This body holds the air cylinder of a robot gripper and guides its two jaws in abrasive dust. Origin: base centre; x across, y along jaw travel, z up; mm.
- Base: four M8 on 44x76, two 6 H7 76 apart. Side -x: M8 on 76x36, dowels 76 apart, centred at z 50.
- Jaws: 37.9x31.92, axis at z 95.5.
- Lid at z 111.5: M6 on 48.5x79, two 6 mm pins 48.5 apart.
- Piston: 50 bore, top stops at z 50.5. Spring seat: diameter 37, against z 65.5. Rod 12, bush 14x8, seal 12x2.5.
- Cap: 53.9x6.5 from z 5, on a DIN 472 ring 55x2.
- End covers: M2.5 on 46x23 about z 96, over felt 42x36x2.
- End +y: G1/8 at x 10, z 14 and 58; M5 at x -10, z 14.
- Side +x: M5 purge at y 14, z 106.5; T-slot switches at y ±16; M4 for their leads' clamp at y 41, z 49.
- 7 bar; 400 yearly.

Milling from a 7075-T6 block suits this piece, because bores, threads or slots enter all six sides. Hard anodising gives the jaw channel a wearing skin, and the bore is honed afterwards for the piston seal.

The block is 64 x 100 x 111.5 mm. That leaves 13 mm walls beside the 38 x 32 mm channel and 7 mm beside the 50 mm bore. A 14 mm wall between cylinder and channel holds the rod bush and, above it, a closed groove for the rod seal.

The cylinder opens downward in steps, 50, 54 and 55 mm, so the cap's seal passes the ring groove untouched. A 15 degree lead-in, 5 mm long, takes the piston seal into the bore. The lower air passages end in that lead-in, where their edges cannot cut the seal.

A 1.6 mm rebate at each channel mouth holds the felt. Pockets above the T-slots let a switch in from the side.

The model, in build123d:

```python
"""Cylinder body."""

from math import radians, tan
from typing import NamedTuple
from build123d import *

class Bore(NamedTuple):
    """A tapped, reamed or ground blind hole: size and depth, its drill and drilled depth, its countersunk mouth."""

    d: float
    depth: float
    drill: float
    drilled: float
    mouth: float
    pitch: float = 0


DRILL_POINT = 140
EDGE = 0.5  # chamfer on outside edges
BREAK = 0.3  # chamfer on small edges
WIDTH, LENGTH, CORNER = 64, 100, 3.5
BODY_H, PLATE_T = 111.5, 5.5
TOP_Z = BODY_H + PLATE_T
CHANNEL_W, CHANNEL_H = 38, 32
FLOOR_Z = BODY_H - CHANNEL_H
STROKE = 12.5  # of the piston and of each jaw
PLATE_PITCH = (48.5, 79)
PLATE_THREAD = Bore(6, 17, 5, 20, 6.6, 1)
DOWEL_D = 6
SLIP = 0.03
DOWEL_SEAT = Bore(DOWEL_D + SLIP, 12, 5.8, 14, 6.6)
SHIELD_H = 42
SHIELD_Z = TOP_Z - SHIELD_H / 2
SHIELD_PITCH = (46, 23)
SHIELD_THREAD = Bore(2.5, 5.5, 2.05, 6.3, 2.8, 0.45)
WIPER_BAND = 2
WIPER_R = 2.5
REBATE_DEPTH = 1.6  # the shield squeezes the felt by 20 %
REBATE_W = CHANNEL_W + 2 * WIPER_BAND
MOUTH_R = BREAK + EDGE  # in the corners of the chamfer round the channel's mouth
CLIP_BORE, CLIP_Z, CLIP_T = 55, 3, 2
CLIP_GROOVE_D, CLIP_GROOVE_W = 58, 2.15  # DIN 472
CAP_BORE, CAP_LEAD, CAP_ANGLE = 54, 0.8, 30  # narrower, so that the cap's seal passes the groove untouched
CAP_T = 6.5
CAP_PLAY = 0.4
CAP_Z = CLIP_Z + CLIP_T
CAP_SEAT_Z = CAP_Z + CAP_T + CAP_PLAY
BORE, LEAD_ANGLE, BORE_LEAD, MOUTH_LEAD = 50, 15, 5, 2  # the lower passages end in the lead-in, clear of the passing seal
PISTON_GAP = 1  # the piston never meets the cap, so that cap and ring go in and out unloaded
PISTON_Z = CAP_Z + CAP_T + PISTON_GAP
PISTON_H = 25.5
SHOULDER_Z = PISTON_Z + PISTON_H + STROKE
POCKET_D = 37.5
POCKET_FLOOR = 5.5
SPRING_FITTED = 46
SPRING_Z = PISTON_Z + POCKET_FLOOR
SEAT_T = 1.5
ROOF_Z = SPRING_Z + SPRING_FITTED + SEAT_T
BUSH_D = 14
BUSH_H = 8
ROD_HOLE = 12.4
GLAND_D = 16.3
GLAND_H = 3.3
GLAND_LIP = 1.5
GLAND_Z = FLOOR_Z - GLAND_LIP - GLAND_H
PORT = Bore(9.728, 8, 8.8, 10.5, 10.2, 0.907)  # ISO 228 G1/8
PORT_X, OPEN_PORT_Z, CLOSE_PORT_Z, PASSAGE_D = 10, 14, 58, 3
PILOT_PORT, PILOT_X = Bore(5, 6, 4.2, PORT.drilled, 5.4, 0.8), -PORT_X  # M5, from the opening side to the check valve's pilot
PASSAGES = ((PORT_X, OPEN_PORT_Z, 30), (PORT_X, CLOSE_PORT_Z, 38), (PILOT_X, OPEN_PORT_Z, 30))  # x, z and drilled depth
LAND_Z, LAND_H, LAND_DEPTH = 98.5, 11, 0.3
PURGE_Y, PURGE_Z, PURGE_FACE_D = 14, 106.5, 8.5
PURGE = Bore(5, 6, 4.2, 15, 5.4, 0.8)  # M5, drilled into the channel
TSLOT_Y, TSLOT_END = 16, 58
TSLOT_MOUTH, TSLOT_W, TSLOT_LIP, TSLOT_DEPTH = 5.2, 6.5, 1.4, 4.6  # for T-slot cylinder switches
ENTRY_W, ENTRY_L, ENTRY_Z = 8, 26, 65  # a switch is changed through it while the gripper stays on the wrist
CLAMP_Y, CLAMP_Z, CLAMP_TAB = 41, 39, 10  # the leads' clamp, and from its loop to its screw
CLAMP_THREAD = Bore(4, 9, 3.3, 11, 4.4, 0.7)
MOUNT_THREAD = Bore(8, 16, 6.8, 20, 8.6, 1.25)  # ISO 261 M8
MOUNT_DOWEL = Bore(6, 8, 5.8, 10, 6.6)  # H7 for ISO 8734 dowels
MOUNT_SPAN, BASE_SPAN, SIDE_SPAN, SIDE_Z = 76, 44, 36, 50
UNDER = (Align.CENTER, Align.CENTER, Align.MAX)
BASE = Plane((0, 0, 0), x_dir=(1, 0, 0), z_dir=(0, 0, -1))
DECK = Plane.XY.offset(BODY_H)
FRONT = Plane((0, -LENGTH / 2, 0), x_dir=(1, 0, 0), z_dir=(0, -1, 0))
REAR = Plane((0, LENGTH / 2, 0), x_dir=(-1, 0, 0), z_dir=(0, 1, 0))
RIGHT = Plane((WIDTH / 2, 0, 0), x_dir=(0, 1, 0), z_dir=(1, 0, 0))
LEFT = Plane((-WIDTH / 2, 0, 0), x_dir=(0, -1, 0), z_dir=(-1, 0, 0))


def grid(across, along, centre=(0, 0)):
    """The four corners of a hole pattern."""
    return [(centre[0] + i * across / 2, centre[1] + j * along / 2) for i, j in ((-1, -1), (1, -1), (1, 1), (-1, 1))]


PLATE_SCREWS = grid(*PLATE_PITCH)
PLATE_DOWELS = [(side * PLATE_PITCH[0] / 2, 0) for side in (-1, 1)]
SHIELD_SCREWS = grid(*SHIELD_PITCH, (0, SHIELD_Z))
AIR_PORTS = [(-PORT_X, OPEN_PORT_Z), (-PORT_X, CLOSE_PORT_Z)]
PILOT_AT = (-PILOT_X, OPEN_PORT_Z)
BASE_SCREWS = grid(BASE_SPAN, MOUNT_SPAN)
BASE_DOWELS = [(0, side * MOUNT_SPAN / 2) for side in (-1, 1)]
SIDE_SCREWS = grid(MOUNT_SPAN, SIDE_SPAN, (0, SIDE_Z))
SIDE_DOWELS = [(side * MOUNT_SPAN / 2, SIDE_Z) for side in (-1, 1)]


def octagon(w, h, corner):
    """A rectangle with chamfered corners, anticlockwise."""
    x, y = w / 2, h / 2
    return [(-x + corner, -y), (x - corner, -y), (x, -y + corner), (x, y - corner),
            (x - corner, y), (-x + corner, y), (-x, y - corner), (-x, -y + corner)]


def lead(length, angle=LEAD_ANGLE):
    """How far a seal's lead-in of that length opens."""
    return length * tan(radians(angle))


def point(d):
    """The height of a drill's point."""
    return d / 2 / tan(radians(DRILL_POINT / 2))


def turned(profile):
    """A solid of revolution about z from its (radius, z) outline."""
    with BuildPart() as solid:
        with BuildSketch(Plane.XZ):
            Polygon(*profile, align=None)
        revolve(axis=Axis.Z)
    return solid.part


def hole(bore):
    """The room of a blind hole, its mouth at the origin."""
    r, core, mouth = bore.d / 2, bore.drill / 2, bore.mouth / 2
    return turned([(0, 0), (mouth, 0), (r, r - mouth), (r, -bore.depth), (core, -bore.depth),
                   (core, -bore.drilled), (0, -bore.drilled - point(bore.drill))])


def drilled(d, depth):
    """The room of a plain drilled hole, its mouth at the origin."""
    return turned([(0, 0), (d / 2, 0), (d / 2, -depth), (0, -depth - point(d))])


mouth, cap, bore, pocket = CLIP_BORE / 2, CAP_BORE / 2, BORE / 2, POCKET_D / 2
bush, rod, gland = BUSH_D / 2, ROD_HOLE / 2, GLAND_D / 2
groove_end = CLIP_Z + CLIP_GROOVE_W
cylinder = turned([
    (0, 0), (mouth + lead(MOUTH_LEAD), 0), (mouth, MOUTH_LEAD),
    (mouth, CLIP_Z), (CLIP_GROOVE_D / 2, CLIP_Z), (CLIP_GROOVE_D / 2, groove_end),
    (cap + lead(CAP_LEAD, CAP_ANGLE), groove_end), (cap, groove_end + CAP_LEAD),
    (cap, CAP_SEAT_Z), (bore + lead(BORE_LEAD), CAP_SEAT_Z), (bore, CAP_SEAT_Z + BORE_LEAD),
    (bore, SHOULDER_Z), (pocket + EDGE, SHOULDER_Z), (pocket, SHOULDER_Z + EDGE), (pocket, ROOF_Z),
    (bush + BREAK, ROOF_Z), (bush, ROOF_Z + BREAK), (bush, ROOF_Z + BUSH_H), (rod, ROOF_Z + BUSH_H),
    (rod, GLAND_Z), (gland, GLAND_Z), (gland, GLAND_Z + GLAND_H), (rod, GLAND_Z + GLAND_H),
    (rod, FLOOR_Z - BREAK), (rod + BREAK, FLOOR_Z), (0, FLOOR_Z)])
holes = [
    (DECK, PLATE_SCREWS, hole(PLATE_THREAD)),
    (DECK, PLATE_DOWELS, hole(DOWEL_SEAT)),
    (FRONT, SHIELD_SCREWS, hole(SHIELD_THREAD)),
    (REAR, SHIELD_SCREWS, hole(SHIELD_THREAD)),
    (BASE, BASE_SCREWS, hole(MOUNT_THREAD)),
    (BASE, BASE_DOWELS, hole(MOUNT_DOWEL)),
    (LEFT, SIDE_SCREWS, hole(MOUNT_THREAD)),
    (LEFT, SIDE_DOWELS, hole(MOUNT_DOWEL)),
    (REAR, AIR_PORTS, hole(PORT)),
    (REAR, [PILOT_AT], hole(PILOT_PORT)),
    *[(REAR, [(-x, z)], drilled(PASSAGE_D, depth)) for x, z, depth in PASSAGES],
    (RIGHT.offset(-LAND_DEPTH), [(PURGE_Y, PURGE_Z)], hole(PURGE)),
    (RIGHT, [(CLAMP_Y, CLAMP_Z + CLAMP_TAB)], hole(CLAMP_THREAD)),
]
with BuildPart() as body:
    with BuildSketch():
        Polygon(*octagon(WIDTH, LENGTH, CORNER), align=None)
    extrude(amount=BODY_H)
    rims = body.edges().group_by(Axis.Z)
    chamfer(rims[0] + rims[-1], EDGE)
    # Jaw channel, with a rebate for the wiper at each end
    with Locations(DECK):
        Box(CHANNEL_W, LENGTH, CHANNEL_H, align=UNDER, mode=Mode.SUBTRACT)
    with BuildSketch(FRONT, REAR):
        with Locations((0, BODY_H)):
            RectangleRounded(REBATE_W, 2 * (CHANNEL_H + WIPER_BAND), WIPER_R)
    extrude(amount=-REBATE_DEPTH, mode=Mode.SUBTRACT)
    # Chamfer round each mouth, where the jaw bears hardest
    for end in (FRONT, REAR):
        with BuildSketch(end.offset(-REBATE_DEPTH)):
            with Locations((0, BODY_H)):
                RectangleRounded(CHANNEL_W + 2 * BREAK, 2 * (CHANNEL_H + BREAK), MOUTH_R)
        extrude(amount=-EDGE, taper=45, mode=Mode.SUBTRACT)
    add(cylinder, mode=Mode.SUBTRACT)
    # Land along the right side, and the spot face of the purge port
    with BuildSketch(RIGHT):
        with Locations((0, LAND_Z)):
            Rectangle(LENGTH, LAND_H)
        with Locations((PURGE_Y, PURGE_Z)):
            Circle(PURGE_FACE_D / 2)
    extrude(amount=-LAND_DEPTH, mode=Mode.SUBTRACT)
    # T-slots for the switches, open at the base, each with an entry pocket at its upper end
    for width, start in ((TSLOT_MOUTH, 0), (TSLOT_W, TSLOT_LIP)):
        with BuildSketch(RIGHT.offset(-start)):
            with Locations((-TSLOT_Y, 0), (TSLOT_Y, 0)):
                SlotCenterToCenter(2 * TSLOT_END, width, rotation=90)
        extrude(amount=start - TSLOT_DEPTH, mode=Mode.SUBTRACT)
    with BuildSketch(RIGHT):
        with Locations((-TSLOT_Y, ENTRY_Z), (TSLOT_Y, ENTRY_Z)):
            SlotOverall(ENTRY_L, ENTRY_W, rotation=90)
    extrude(amount=-TSLOT_DEPTH, mode=Mode.SUBTRACT)
    for face, places, room in holes:
        with Locations(face):
            with Locations(*places):
                add(room, mode=Mode.SUBTRACT)

result = body.part
```
